We need 20,000 a year of a small moving link that closes a 6 A signal circuit in a contactor by joining two fixed contacts, in a cabinet at 50 °C. Measured from the axis of the spring that presses it, it carries a silver tip, 3 mm across and 0.8 mm thick, 6 mm to each side, all on the face away from the spring; the spring is 3 mm wide inside, pushes with up to 2 N and must stay centred. The link rides through a window 4.6 mm wide in a plastic slider, moves up to 1.2 mm in it along the spring, and has 8.3 mm of room from the axis to the chamber wall at each end; the same piece has to serve normally open and normally closed contacts.

A plain symmetrical strip works either way round, so one stamped brass piece serves both kinds of contact.

It is 16 mm long, which leaves 0.5 mm of brass beyond each tip and 0.3 mm of air to the chamber wall. The width of 4.2 mm gives 0.2 mm of play on each side in the window, enough to slide freely while the tips stay opposite their partners.

At 1.2 mm thick the section is 5.0 mm², so 6 A makes 1.2 A/mm².

The spring's seat is a pip 2.4 mm across, half-sheared 0.7 mm out of the strip. It fits inside the 3 mm spring and needs no extra piece. Not counting the pip itself, the recess behind it leaves 3.4 mm², or 1.8 A/mm², which is still low.

Bending is slight: 1 N on each tip, 6 mm out, gives 6 N·mm. Counting only the 1.8 mm of width beside the seat, that is 6 / 0.43 = 14 MPa.

The part in build123d (millimetres):

```python
"""Contact bridge."""

from build123d import *

DRAFT = 0.5
UP = (0, 0, 1)
CUT = Mode.SUBTRACT
BRIDGE = (4.2, 16, 1.2)
PIP = (2.4, 0.7)


def feature(shape, both, mode):
    """Adds or cuts a shape, with its mirror images in the axes named by both."""
    shapes = [shape]
    for axis in both:
        shapes += [s.mirror(Plane.YZ if axis == "x" else Plane.XY) for s in shapes]
    add(shapes, mode=mode)


def peg(at, d, length, way, mode=Mode.ADD, both="", draft=DRAFT):
    """A boss or hole that starts at a point."""
    with BuildPart(mode=Mode.PRIVATE) as pin:
        with BuildSketch():
            Circle(d / 2)
        extrude(amount=length, taper=draft)
    feature(Plane(at, z_dir=way) * pin.part, both, mode)


def hole(at, d, length, way, both=""):
    peg(at, d, length, way, CUT, both, draft=0)


with BuildPart() as bridge:
    Box(*BRIDGE, align=(Align.CENTER, Align.CENTER, Align.MIN))
    peg((0, 0, BRIDGE[2]), *PIP, UP, draft=0)  # half-sheared seat of the spring
    hole((0, 0, 0), *PIP, UP)

result = bridge.part
```
